- Steadies a hip-carried lifting frame on the shoulders; it is the outer cloth of the harness.
- Datum: in the middle plane, 28 mm below and 6 mm ahead of the point midway between the frame's two hip ball joints; x forward, z up, in mm.
- Side line over the body: (0, 298), (52, 483), (106, 543), (168, 538), (243, 458), (243, 381), its four bends rounded at 110, 62, 60 and 80 mm. Cushion and cloth together are 8 mm thick about this line; the cushion takes the inner 6 mm.
- Back: one 38 mm strap, sewn on the middle over 45 mm at the lower end, pulling up to 100 N.
- Front: a 25 mm strap on each side, 76 mm from the middle, and 20 mm chest straps at z = 417.
- A switch box with a 44 mm wide saddle is sewn on the left, 80 mm out, on the front of the shoulder.
- The neck stays free. Sweat and washing. 100 a year.

One strap behind has to become two in front without a seam over the shoulder, where it would rub. The yoke is therefore a single Y of 2 mm cloth, cut flat, about 520 mm long and 258 mm across.

It starts 60 mm wide, which leaves 11 mm on either side of the 38 mm back strap for sewing. About 110 mm up it divides, and the rounded fork spreads the pull between both branches.

Over the shoulders each branch is about 58 mm wide. That spreads the load and holds the 44 mm saddle with cloth to spare. The branches then run in to 76 mm from the middle and narrow to 40 mm, enough for a 25 mm strap and its stitches.

The neck sets how far apart the branches lie. A neck of 38 cm girth is 121 mm across; branches centred 83 mm from the middle would leave at most 106 mm between them, and their edges would rub. Over the shoulders they are therefore centred 100 mm out, which leaves 136 to 142 mm.

Two neighbours have to follow. The cushion's designer is asked to give it the same outline, and the switch box's designer to move the box and its lead 17 mm outward, to 97 mm from the middle. The brief has the box at 80 mm, but there its saddle would reach in to 58 mm from the middle, and half the neck takes 60 mm. The lead engineer is asked to agree to the new place.

The flat pattern bends only along the body's side line, so the cloth is shaped over a form without darts.

The part in FreeCAD (millimetres):

```python
"""Yoke."""

import math
import FreeCAD as App
import Part
from FreeCAD import Vector

YOKE_T = 8
YOKE_CLOTH = 2
STRAP_Y = 76
CHEST_X = 243
YOKE_LINE = [(0, 298), (52, 483, 110), (106, 543, 62), (168, 538, 60), (CHEST_X, 458, 80), (CHEST_X, 381)]


def left_of(way):
    return Vector(-way.y, way.x, 0)


def turn_at(a, b, c):
    """The ways into and out of the corner b, and the angle that it turns to the left."""
    way_in = (Vector(*b[:2]) - Vector(*a[:2])).normalize()
    way_out = (Vector(*c[:2]) - Vector(*b[:2])).normalize()
    return way_in, way_out, math.atan2(way_in.cross(way_out).z, way_in.dot(way_out))


def outline(*corners):
    """A face through corners (x, y) or (x, y, radius)."""
    arcs = []
    for a, b, c in zip(corners[-1:] + corners[:-1], corners, corners[1:] + corners[:1]):
        way_in, way_out, angle = turn_at(a, b, c)
        radius, tip = b[2] if len(b) > 2 else 0, Vector(*b[:2])
        reach = radius * abs(math.tan(angle / 2))
        middle = tip + (way_out - way_in).normalize() * (radius / math.cos(angle / 2) - radius)
        arcs.append((tip - way_in * reach, middle, tip + way_out * reach))
    edges = []
    for (start, middle, end), following in zip(arcs, arcs[1:] + arcs[:1]):
        if (end - start).Length > 1e-6:
            edges.append(Part.Arc(start, middle, end).toShape())
        if (following[0] - end).Length > 1e-6:
            edges.append(Part.LineSegment(end, following[0]).toShape())
    return Part.Face(Part.Wire(edges))


def across(flat, x):
    line = Part.makeLine(Vector(x, -500, 0), Vector(x, 500, 0))
    spans = [[v.Y for v in e.Vertexes] for e in flat.common(line).Edges]
    return sorted((min(s), max(s)) for s in spans)


class Strip:
    """Sheet or webbing that follows a middle line in the xz plane. Laid flat it runs along x, and `at` lists where its corners and ends lie."""

    def __init__(self, t, corners):
        self.t, self.bends, self.at = t, [], [0]
        start, run = Vector(*corners[0][:2]), 0
        way = (Vector(*corners[1][:2]) - start).normalize()
        origin = start - left_of(way) * (t / 2)
        self.place = App.Placement(Vector(origin.x, 0, origin.y),
                                   App.Rotation(Vector(0, 1, 0), -math.degrees(math.atan2(way.y, way.x))))
        for a, b, c in zip(corners, corners[1:], corners[2:]):
            way_in, way_out, angle = turn_at(a, b, c)
            reach, arc = b[2] * abs(math.tan(angle / 2)), b[2] * abs(angle)
            run += (Vector(*b[:2]) - start).dot(way_in) - reach
            self.bends.append((run, run + arc, b[2] - t / 2, math.degrees(angle)))
            self.at.append(run + arc / 2)
            start, run = Vector(*b[:2]) + way_out * reach, run + arc
        self.length = run + (Vector(*corners[-1][:2]) - start).Length
        self.at.append(self.length)

    def cut(self, flat):
        self.flat = flat
        return self

    def between(self, a, b):
        return self.flat.common(outline((a, -500), (b, -500), (b, 500), (a, 500))).Faces

    def folded(self):
        place, done, parts, t = self.place, -1, [], self.t
        for x0, x1, radius, angle in self.bends:
            for face in self.between(done, x0):
                parts.append(face.extrude(Vector(0, 0, t)).transformed(place.toMatrix()))
            centre = t + radius if angle > 0 else -radius

            def swing(share):
                turn = App.Rotation(Vector(0, 1, 0), -angle * share)
                return App.Placement(Vector(x0, 0, centre), turn) * App.Placement(Vector(0, 0, -centre), App.Rotation())

            for spans in zip(*[across(self.flat, x0 + (x1 - x0) * k / 8) for k in range(9)]):
                ribs = []
                for k, (a, b) in enumerate(spans):
                    rib = place * swing(k / 8)
                    ribs.append(Part.makePolygon([rib.multVec(Vector(0, y, z))
                                                  for y, z in ((a, 0), (b, 0), (b, t), (a, t), (a, 0))]))
                parts.append(Part.makeLoft(ribs, True, False, False, 8))
            place, done = place * swing(1) * App.Placement(Vector(-x1, 0, 0), App.Rotation()), x1
        for face in self.between(done, self.length + 1):
            parts.append(face.extrude(Vector(0, 0, t)).transformed(place.toMatrix()))
        return parts[0].multiFuse(parts[1:], 1e-4).removeSplitter()


def beside(corners, gap):
    """The same line, moved to its left."""
    out = []
    for k, c in enumerate(corners):
        if 0 < k < len(corners) - 1:
            way_in, way_out, angle = turn_at(*corners[k - 1:k + 2])
            p = Vector(*c[:2]) + left_of((way_in + way_out).normalize()) * (gap / math.cos(angle / 2))
            out.append((p.x, p.y, c[2] - gap * math.copysign(1, angle)))
        else:
            a, b = corners[:2] if k == 0 else corners[-2:]
            p = Vector(*c[:2]) + left_of((Vector(*b[:2]) - Vector(*a[:2])).normalize()) * gap
            out.append((p.x, p.y))
    return out


def yoke_strip():
    strip = Strip(YOKE_CLOTH, beside(YOKE_LINE, (YOKE_T - YOKE_CLOTH) / 2))
    neck, front, chest, end = strip.at[2:]  # from neck to front the branches stay wide apart, and leave the neck free
    half = [(0, 30, 10), (80, 62, 200), (neck, 129, 200), (front, 129, 150), (chest, STRAP_Y + 28, 200),
            (end, STRAP_Y + 20, 12), (end, STRAP_Y - 20, 12), (chest, STRAP_Y - 28, 200), (front, 71, 150),
            (neck, 71, 200), (110, 14, 14)]
    return strip.cut(outline(*half, *[(x, -y, r) for x, y, r in half[::-1]]))


strip = yoke_strip()

result = strip.folded()
Part.show(result)
```
